The sprung shaft at the idle end of a conveyor roller pushes through a coil spring on a greased 10 mm steel ball, and this part must support that ball while it turns round it with the end cap at about 136 rpm, and keep dust and splashes that pass the shaft out of the tube. Measured from the tube's end face, the aluminium cap offers a 30 mm bore from 12.3 to 17.8 mm, with a groove of 30.9 mm diameter at 13.8 to 15.8 mm; the ball's centre is on the axis at 55.5 mm, a 16 mm clip on the shaft travels in to 31 mm, the 12 mm shaft behind it to 33 mm, and the spring is 9 mm outside. The ball presses with 11 N in running and 26 N with the shaft pushed in, the room is 45 mm wide and ends at 90 mm, and 20,000 parts a year work at -10 to 40 °C.

A closed cup in one piece leaves only its joint with the end cap to seal. I mould it in PA6, which runs well on greased steel and gives enough to snap into the cap.

The 30.7 mm bead must pass a 30 mm bore, a squeeze of 0.7 / 30 = 2.3%, which nylon stands for a single fitting. A sloped lead-in starts it, and a square edge about 0.3 mm high holds it. At 26 N that edge sees 26 / (π × 30 × 0.3) = 0.9 MPa.

The skirt stays wide for 18 mm, just past the clip's reach. A cone then narrows it to a neck about 11 mm wide, which keeps the ball within 0.4 mm of the axis and clears the spring. The dome's radius is 5.1 mm against the ball's 5 mm, so they touch at the axis, where rubbing is slowest.

Walls are about 1.6 mm, so they cool evenly. The mould parts at the bead, the widest place, and needs no slides.

The part in CadQuery (millimetres):

```python
"""Spring casing. A closed, greased cup. It snaps tight into the idle cap and shuts the sliding shaft's gap off from the tube.

z = 0 is the casing's mouth, 13.3 mm in from the tube's end face, and z points into the tube.
"""

from math import radians, tan
import cadquery as cq

ROUND = 1
DRAFT = 3
CHAMFER, LEAD, LEAD_DROP = 0.5, 1, 0.3
IDLE_BEARING_D, IDLE_BEARING_WIDTH = 30, 10  # double-row angular ball bearing 3903-2RS C3: two rows take the stub shaft's moment
IDLE_CLIP_SLOT = 1.3
SHAFT_CLIP_T = 1  # DIN 6799
BEARING_AT = 1
STROKE = 17
BUSH_FLANGE_T = 2
LAND = 2
TAIL_L = 17.5
BALL_D = 10
CASING_WALL, CASING_SKIRT, CASING_CONE, CASING_DRAFT, BALL_PLAY = 1.6, 18, 9, 1, 0.3
BEAD, BEAD_Z, BEAD_L = 0.35, 0.5, 2
FLOAT = 0.1
BUSH_FLANGE_AT = BEARING_AT + IDLE_BEARING_WIDTH
CASING_AT = BUSH_FLANGE_AT + IDLE_CLIP_SLOT + LEAD
CLIP_AT = BUSH_FLANGE_AT + BUSH_FLANGE_T
SPRING_AT = CLIP_AT + SHAFT_CLIP_T + LAND
BALL_AT = SPRING_AT + TAIL_L + STROKE + BALL_D / 2


def lean(height, angle=DRAFT):
    return height * tan(radians(angle))


def half_section(*corners):
    """The face to revolve about z: corners (r, z), or (r, z, fillet)."""
    points = [c[:2] for c in corners]
    section = cq.Sketch().polygon(points + points[:1])
    for r, z, radius in (c for c in corners if len(c) == 3):
        section = section.reset().vertices(cq.selectors.NearestToPointSelector((r, z, 0))).fillet(radius)
    return section.reset()


def casing_bore():
    """The inside of the spring casing, from its mouth to the dome that the ball runs in."""
    mouth, nest, floor = IDLE_BEARING_D / 2 - CASING_WALL, BALL_D / 2 + BALL_PLAY, BALL_AT + BALL_D / 2 - CASING_AT
    neck = CASING_SKIRT + CASING_CONE
    return [(mouth, 0), (mouth - lean(CASING_SKIRT, CASING_DRAFT), CASING_SKIRT), (nest + lean(floor - neck, CASING_DRAFT), neck), (nest, floor)]


mouth, skirt, neck, floor = casing_bore()
r, w, catch, dome = IDLE_BEARING_D / 2, CASING_WALL, BEAD_Z + BEAD_L, BALL_D / 2 + FLOAT
section = half_section(
    mouth, (*skirt, ROUND), (*neck, ROUND + w), (*floor, dome), (0, floor[1]), (0, floor[1] + w),
    (floor[0] + w, floor[1] + w, dome + w), (neck[0] + w, neck[1] + w / 2, ROUND), (skirt[0] + w, skirt[1] + w / 2, ROUND + w),
    (r, catch + LAND), (r + lean(LAND, CASING_DRAFT), catch), (r + BEAD, catch), (r + BEAD, catch - CHAMFER), (r - LEAD_DROP, 0))

result = cq.Workplane("XZ").placeSketch(section).revolve(360, (0, 0, 0), (0, 1, 0))
```
